- Fixed front right corner of a smoked see-through cover; the rest of the cover slides off to the left. Datum: drum axis; x right, y to the rear.
- Lies on a curved band of 251 to 254 mm radius and is bonded to it.
- Left: a loading port ends at x 63. Its hatch laps 5 mm over this corner, and the sliding cover ends at x 62.5.
- Right: a housing wall at x 195.
- A 3 mm upright wall stands on it and is bonded. Its outer face runs from (180, -137) to (95, -62), with its thickness to the rear.
- The sliding cover's front wall passes over it at y -75 to -72.
- Underneath, a switch of 8 x 28 mm is taped at (67.5, -190).
- Ultraviolet light and disinfectant inside; light handling.
- 300 a year.

The sliding cover must leave to the left without catching, so this corner meets it along a straight edge at x 63. The front follows the band's outer radius of 254 mm, and the right edge stops 0.5 mm short of the housing.

The rear edge is the free choice. It runs about 9 mm behind the upright wall's outer face. The wall covers 3 mm of that, and the rest leaves a ledge for the adhesive. At the left the plate ends at y -62, 10 mm behind the sliding front wall, so no gap opens under it.

Smoked polycarbonate, 3 mm thick, lets the user see in, holds back the ultraviolet light and won't crack under a knock as acrylic might. A flat shape with no holes is quickly routed from sheet and needs no tooling. The inner corners are rounded, up to 10 mm at the rear.

The part in FreeCAD (millimetres):

```python
"""Corner top."""

import FreeCAD as App
import Part
from FreeCAD import Vector

DRUM_R = 250
SKIN = 3  # wall of the covers
BAND_GAP = 1  # between the smoked band and the drum's wall
BAND_R = DRUM_R + BAND_GAP
COVER_R = BAND_R + SKIN
LAND = 13
SEAM = 0.5
PORT_W = 126
STEP_FRONT = -75
CHEEK_X, CHEEK_FOOT_X, COWL_KNEE_Y = 180, 195, -137
COWL_X, COWL_Y = 42, -15


def rounded(corners, radii, height):
    """A plate through the corners, standing on z = 0; radii: one for each corner (0 leaves it sharp)."""
    points = [Vector(x, y, 0) for x, y in corners]
    plate = Part.Face(Part.makePolygon(points + points[:1])).extrude(Vector(0, 0, height))
    for point, r in zip(points, radii):
        if r:
            middle = point + Vector(0, 0, height / 2)
            plate = plate.makeFillet(r, [e for e in plate.Edges if e.CenterOfMass.distanceToPoint(middle) < 0.001])
    return plate


def diagonal_x(y):
    """Where the outer face of the cowl's diagonal wall stands."""
    return CHEEK_X + (COWL_X - CHEEK_X) * (y - COWL_KNEE_Y) / (COWL_Y - COWL_KNEE_Y)


far, port, edge, front = 2 * COVER_R, PORT_W / 2, CHEEK_FOOT_X - SEAM, STEP_FRONT + LAND
top = Part.makeCylinder(COVER_R, SKIN)
top = top.common(rounded([(port, -far), (edge, -far), (edge, COWL_KNEE_Y), (diagonal_x(front) + LAND, front), (port, front)], [0, 0, 3, 10, 2], SKIN))

result = top
Part.show(result)
```
